The top cover of a round floor robot closes a chassis rim 62 mm above the floor and 163.5 mm in radius; from the centre (x left, y rearward), 2.9 mm screws rise at (±45.7, −140.3), (119.2, −78.7), (−126.3, −80.4), (±147.3, 12.2) and (±122, 84.5). It carries a trim plate, 292 × 1.5 mm, a 20 mm button at (0, −122) and a circuit board, its top 64.6 mm high, screwed at (±19, −122), and clears a bumper cap of 154 mm inner radius, 73.2 mm high underneath, that moves back 4 mm. A 104° dust bin slides in from behind: its lid is 68.2 mm high, its runners at x = ±112 (64 mm high) need holding down, and its latch needs an edge at y = 150.1; four pillars 72.2 mm high, at (−19, −57), (63, −63), (−55, 9.5) and (58, 9.5), help carry a 300 N foot, and 50,000 covers are needed a year.

A wide, shallow cover with many fixing points, needed 50,000 times a year, suits one ABS moulding. The skin under the trim plate is 2.2 mm thick, with 1.2 mm ribs every 30 mm below it. Its underside lies 0.1 mm over the pillars, which stand between the ribs, so they take the load of a foot above them almost at once. Over the bin there is no pillar: a foot there bends the cover 0.2 mm down onto the bin's lid. Whether cover and lid together bear 300 N is open, and must be tried on a machined sample before the mould is cut.

In front a shelf at 73 mm runs 0.2 mm under the bumper's cap. The crown above it ends at 149 mm radius, 1 mm short of the cap when that is pushed back.

Over the bin, ribs do the guiding: two stop 0.2 mm above the lid, two hold the runners down at 64.2 mm and rise at the rear as a lead-in, and a 2 mm rib gives the latch its edge. The skirt is cut away for bumper and bin, with the cut edges leaning 3° so that the mould halves can shut there. The bosses for the chassis screws are 6.4 mm wide, with 2.3 mm holes. A shallow recess under the trim plate takes its gate mark.

CAD program (CadQuery, mm):

```python
"""Top shell."""

from math import cos, radians, sin, sqrt, tan
import cadquery as cq

SIDES = (1, -1)  # left, right
DRAFT = 0.6
SHUT_OFF = 3  # draft of the edges along which the halves of a mould shut on each other
GATE_SUNK = 0.6
WALL = 2.2
PILOT = 2.3
SMALL_PILOT = 1.8
BOSS, SMALL_BOSS = 6.4, 4.8
HEIGHT = 76
REAR_R = 164
UNDER = 10  # ground clearance
LEDGE_R = 157
SEAM = 62
CEILING = 72.3
WAIST_X, WAIST_Y = 152.4, 7.5  # the gap behind each end of the bumper
SHELL_SCREWS = [(45.7, -140.3), (-45.7, -140.3), (119.2, -78.7), (-126.3, -80.4), (147.3, 12.2), (-147.3, 12.2), (122, 84.5), (-122, 84.5)]
CROWN_R, TRIM_R, TRIM_Z, SHELF_Z = 149, 146, 74.5, 73  # top
GUIDE_Z, SKIRT_Z = 68.6, 68.5  # lower edges over the bin and behind the bumper
BUTTON_AT = (0, -122)
BUTTON_D = 20
BIN_Y = 52.7
BIN_ANGLE = 52.2
LID_TOP = 68.2
RUNNER_X = 112
RUNNER_Y = 47
RUNNER_TOP = 64
CATCH_Y = 150.1
BOARD_T = 1.6
PANEL_Z = 63
PANEL_SCREWS = [(-19, -122), (19, -122)]


def lean(height):
    """How far a drafted face moves over this height."""
    return height * tan(radians(DRAFT))


def prism(points, z0, z1, draft=DRAFT):
    """The outline, true to size at z0, drawn up to z1. It narrows by the draft on its way."""
    return cq.Workplane(origin=(0, 0, z0)).polyline(points).close().extrude(z1 - z0, taper=draft)


def block(x0, y0, x1, y1, z0, z1, draft=0.0):
    """A block, true to size at z0, that narrows by the draft towards z1, above or below."""
    plane = cq.Plane(((x0 + x1) / 2, (y0 + y1) / 2, z0), (1, 0, 0), (0, 0, z1 - z0))
    return cq.Workplane(plane).rect(x1 - x0, y1 - y0).extrude(abs(z1 - z0), taper=draft)


def rod(at, diameter, z0, z1):
    return cq.Workplane(origin=(*at, z0)).circle(diameter / 2).extrude(z1 - z0)


def post(at, diameter, z0, z1, draft=DRAFT):
    """A round boss or core pin that narrows from z0 to z1."""
    height = abs(z1 - z0)
    end = diameter / 2 - height * tan(radians(draft))
    return cq.Workplane(obj=cq.Solid.makeCone(diameter / 2, end, height, cq.Vector(*at, z0), cq.Vector(0, 0, z1 - z0)))


def pilot(at, diameter, mouth, bottom):
    """The cored hole for a tapping screw, with its lead-in."""
    radius = diameter / 2
    profile = [(0, mouth), (radius + 0.3, mouth), (radius, mouth + 0.3), (radius - lean(bottom - mouth), bottom), (0, bottom)]
    return cq.Workplane("XZ", origin=(*at, 0)).polyline(profile).close().revolve(360, (0, 0, 0), (0, 1, 0))


def bay(gap):
    """The bin's sector, wider by a gap."""
    angle = radians(BIN_ANGLE)
    edge = [((y * sin(angle) + gap) / cos(angle), y) for y in (BIN_Y - gap, 200)]
    return edge + [(-x, y) for x, y in edge[::-1]]


def body(inset, z0, z1):
    """The smaller front half, which the bumper surrounds, and the full rear half."""
    x, y = WAIST_X - inset, WAIST_Y + inset
    edge = [(x - 24, y - 12), (x + 24, y + 12), (180, 180)]
    front = post((0, 0), 2 * (LEDGE_R - inset), z0, z1).intersect(block(-x, -180, x, 30, z0, z1, DRAFT))
    return front.union(prism(edge + [(-px, py) for px, py in edge[::-1]], z0, z1))


def crowned(radius, top, edge):
    foot = radius + lean(top - SEAM + 2)
    return post((0, 0), 2 * foot, SEAM - 2, top).faces(">Z").edges().fillet(edge)


rim_r = REAR_R - lean(HEIGHT - UNDER)
room = crowned(rim_r - 2, HEIGHT - WALL, 2.8).intersect(body(2.5, SEAM - 1, HEIGHT))
room = room.cut(post((0, 0), 2 * TRIM_R + 4, HEIGHT, CEILING, 10))
room = room.cut(
    block(-180, -180, 180, WAIST_Y + 1.7, HEIGHT, SHELF_Z - WALL, DRAFT)
    .cut(post((0, 0), 2 * (CROWN_R - WALL), HEIGHT, SHELF_Z - WALL, -DRAFT))
)
shell = crowned(rim_r, HEIGHT, 5).intersect(body(0.5, SEAM, HEIGHT + 1)).cut(room)

# shelf for the bumper's cap, seat for the trim, and the skirt's cut-outs for bumper and bin
shell = (
    shell
    .cut(block(-180, -180, 180, WAIST_Y - 0.5, SHELF_Z, HEIGHT + 0.01).cut(rod((0, 0), 2 * CROWN_R, SHELF_Z, HEIGHT + 0.01)))
    .cut(rod((0, 0), 2 * TRIM_R + 0.4, TRIM_Z, HEIGHT + 1))
    .cut(post((0, 0), 7, TRIM_Z, TRIM_Z - GATE_SUNK, 30))  # takes the mark of the trim's gate
    .cut(block(-200, -200, 200, -10, SEAM - 1, SKIRT_Z, SHUT_OFF))
    .cut(prism(bay(3.5), SEAM - 1, GUIDE_Z, SHUT_OFF))
)

# grid of ribs; over the bin they guide its lid, and one holds its latch
grid = cq.Workplane()
for k in range(-135, 136, 30):
    half = sqrt((TRIM_R - 1) ** 2 - k * k)
    grid = grid.add(block(k - 0.6, -half, k + 0.6, half, CEILING - 1.7, CEILING + 0.5))
for k in range(-105, 136, 30):
    half = sqrt((TRIM_R - 1) ** 2 - k * k)
    grid = grid.add(block(-half, k - 0.6, half, k + 0.6, CEILING - 1.7, CEILING + 0.5))
for line in grid.vals():
    if isinstance(line, cq.Shape):
        shell = shell.union(cq.Workplane(obj=line))
for x in (-30, 30):
    shell = shell.union(block(x - 0.7, BIN_Y + 2, x + 0.7, 136, CEILING + 0.5, LID_TOP + 0.2, DRAFT))
rail = [(RUNNER_Y - 1, CEILING + 0.5), (RUNNER_Y - 1, RUNNER_TOP + 0.2), (72, RUNNER_TOP + 0.2), (80, GUIDE_Z), (80, CEILING + 0.5)]  # over each of the bin's runners, with a lead-in
for side in SIDES:
    x = side * RUNNER_X
    runner_rib = block(x - 0.8, RUNNER_Y, x + 0.8, 79, CEILING + 0.5, SEAM, DRAFT)
    shell = shell.union(runner_rib.intersect(cq.Workplane("YZ").polyline(rail).close().extrude(120, both=True)))
shell = shell.union(block(-14, CATCH_Y + 0.05, 14, CATCH_Y + 2.05, HEIGHT - 2, GUIDE_Z, DRAFT))

for at in SHELL_SCREWS:
    shell = shell.union(post(at, BOSS, TRIM_Z - 0.3 if at[1] > 0 else CEILING + 0.5, SEAM))
for at in PANEL_SCREWS:
    shell = shell.union(post(at, SMALL_BOSS, CEILING + 0.5, PANEL_Z + BOARD_T))
shell = shell.cut(rod(BUTTON_AT, BUTTON_D + 5, CEILING - 2, CEILING))
shell = shell.cut(rod(BUTTON_AT, BUTTON_D + 0.5, CEILING - 1, HEIGHT))
for at in SHELL_SCREWS:
    shell = shell.cut(pilot(at, PILOT, SEAM, SHELF_Z - 1.6))
for at in PANEL_SCREWS:
    shell = shell.cut(pilot(at, SMALL_PILOT, PANEL_Z + BOARD_T, CEILING))

result = shell
```
